Through this part the user reads the digit wheels of a hand pipette, and it keeps ethanol wipes and dust out of the counter. It fits a recess of 10.8 × 25.8 mm, 1.2 mm deep, in a flat on the handle; a central opening of 6.4 × 24 mm goes on through the wall, whose inner face is a bore, so that the wall ends 2.6 mm behind the flat at the opening's middle and 3.1 mm behind it at the corners. The bore narrows upward with 0.5° of draft and the recess leans with it, so that both lie 0.1 mm deeper at the opening's top and 0.1 mm less deep at its foot. The wheels' rims turn 5.85 mm behind the flat, a thumb must be able to press the part in without tools, and 30,000 are needed a year.

The figures must be seen clearly and the part must hold itself in, so it is a clear polycarbonate pane with two snap legs, from a polished mould. The pane is 10.6 × 25.6 × 1.2 mm and lies flush in its recess at the middle, 0.1 mm sunk at the top and 0.1 mm proud at the foot, since it leans with the bore and both barbs then sit equally far behind the wall.

The wall is too thin for ordinary snap legs. Standing straight up from the pane, a 1 mm leg would have about 2.1 mm to bend in, and passing the opening by 0.35 mm would strain it 1.5 × 1 × 0.35 / 2.1² = 12%. So each leg is slit from the pane except for a 1.8 mm post at one end, and springs along its width. Its barb, at the free end, is 3.8 mm from the post, and the strain drops to about 3.6%.

The barbs sit 0.15 mm behind the wall, which leaves the legs unloaded once they are in. Stressed polycarbonate can craze in ethanol. The legs end 5 mm behind the flat, about 0.8 mm short of the wheels.

The part in CadQuery (millimetres):

```python
"""Window."""

from math import radians, sqrt, tan
import cadquery as cq

DRAFT = 0.5
PLAY = 0.2
LEAN = tan(radians(DRAFT))
UP = (True, True, False)
FLAT_Y = 13.3
WINDOW_Z, PANE, OPENING = 43.8, (10.6, 25.6), (6.4, 24)
PANE_T, LEG_W, LEG_T, LEG_H, LEG_POST, LEG_SLIT = 1.2, OPENING[0] - PLAY, 1, 5, 1.8, 1
LEG_BARB, LEG_BARB_W, LEG_ROOM = 0.4, 1.2, 0.15
CONE_SEAT_Z = 15.5
BORE_R = 10.9


def bore_r(z):
    return BORE_R - (z - CONE_SEAT_Z) * LEAN


def window_leg():
    """A leg is slit from the pane but for a post at one end, so that it springs along its width; the barb is at the free end."""
    half, end = OPENING[1] / 2 - 0.05, LEG_W / 2
    back, catch = half - LEG_T, FLAT_Y - sqrt(bore_r(WINDOW_Z)**2 - end**2) + LEG_ROOM
    wall = [(back - LEG_H * LEAN, PANE_T), (half, PANE_T), (half, LEG_H - 0.3), (half - 0.3, LEG_H), (back, LEG_H)]
    barb = [(half, catch), (half + LEG_BARB, catch), (half + LEG_BARB, catch + 0.2), (half, LEG_H - 0.3)]
    hook = cq.Workplane("YZ", origin=(end, 0, 0)).polyline(barb).close().extrude(-LEG_BARB_W)
    slit = cq.Workplane("XY", origin=(LEG_POST, half, PANE_T)).box(LEG_W, 3 * LEG_T, LEG_SLIT, centered=UP)
    return cq.Workplane("YZ").polyline(wall).close().extrude(end, both=True).union(hook).cut(slit)


leg = window_leg()
window = (
    cq.Workplane("XY")
    .box(*PANE, PANE_T, centered=UP)
    .union(leg)
    .union(leg.rotate((0, 0, 0), (0, 0, 1), 180))
)

result = window
```
